Three 8 mm hardened pins (m6) on a 56.25 mm circle stand out of a carrier in the first planetary stage of a robot's leg drive, and this part ties their free ends together and keeps the planet gears on. The planets' last thrust washers, 18 mm in diameter, lie at z = 0, and the motor housing stands still 2.8 mm behind them; a sun gear 25 mm over its teeth turns in the middle, and the ring gear's teeth leave 87.9 mm. The carrier passes at most 68 N m, in grease, and 160 pieces are needed a year.

There are only 2.8 mm to the motor housing, so the cheek is a plate of 2 mm, which leaves 0.8 mm of running clearance. At that thickness the pins' grip decides the material: 42CrMo4 steel, milled from plate, with three holes reamed to 7.98 mm for a press fit. No screws or rings are needed behind it.

Each pin carries 68 / (3 × 0.0281) = 806 N. With the load shared evenly, all of it goes back into the carrier, because the cheek hangs on the pins alone and has nothing to pass a torque to. The cheek feels only the pins' tilt. The planets' middle is 4.6 mm from the carrier, so a pin's free end would tilt by 806 × 4.6² / (2 × 210 000 × 201) = 0.0002 rad. That is 0.4 µm over the plate's 2 mm, against an interference of at least 26 µm, so the grip holds.

The outline is drawn taut round three lobes of 8 mm radius at the pins and a fuller middle, so there is no metal where no load runs. It reaches 36 mm from the axis, clear of the ring gear. The 28 mm bore clears the sun by 1.5 mm all round.

CAD program (FreeCAD, mm):

```python
"""Carrier cheek. Pressed on the free ends of the first stage's pins; it holds their planets in."""

import math
import FreeCAD as App
import Part
from FreeCAD import Vector

TIGHT = {2: 1.98, 3: 2.99, 8: 7.98, 10: 9.98}  # reamers for m6 pins that only their fit holds
MODULE = 1.25
SUN = 18
PLANET = 27
FIRST_NEEDLE = (8, 12, 8)
CHEEK = 2
ORBIT = MODULE * (SUN + PLANET) / 2
SUN_WAY = 28


def polar(r, angle, about=(0, 0)):
    return about[0] + r * math.cos(math.radians(angle)), about[1] + r * math.sin(math.radians(angle))


def circle_of(count, d, start=0, about=(0, 0)):
    return [polar(d / 2, start + 360 * k / count, about) for k in range(count)]


def hull(circles):
    """The outline drawn taut round circles (u, v, radius), listed anticlockwise."""
    pairs = list(zip(circles, circles[1:] + circles[:1]))
    normals = [math.degrees(math.atan2(b[1] - a[1], b[0] - a[0]) - math.acos((a[2] - b[2]) / math.dist(a[:2], b[:2]))) for a, b in pairs]
    edges = []
    for k, (a, b) in enumerate(pairs):
        sweep = (normals[k] - normals[k - 1]) % 360
        start, middle, end = [Vector(*polar(a[2], normals[k - 1] + sweep * f, a), 0) for f in (0, 0.5, 1)]
        edges.append(Part.Arc(start, middle, end).toShape())
        edges.append(Part.LineSegment(end, Vector(*polar(b[2], normals[k], b), 0)).toShape())
    return Part.Face(Part.Wire(edges))


def drill(shape, points, d, depth):
    """Holes of one diameter, from the bottom face up."""
    return shape.cut([Part.makeCylinder(d / 2, depth, Vector(*p, 0)) for p in points])


def planet_points():
    return circle_of(3, 2 * ORBIT)


def carrier_plan():
    return hull([(*polar(reach, 120 * k + turn), r) for k in range(3) for reach, turn, r in ((ORBIT, 0, 8), (4, 60, 19))])


cheek = carrier_plan().extrude(Vector(0, 0, CHEEK))
cheek = drill(cheek, [(0, 0)], SUN_WAY, CHEEK)
cheek = drill(cheek, planet_points(), TIGHT[FIRST_NEEDLE[0]], CHEEK)

result = cheek
Part.show(result)
```
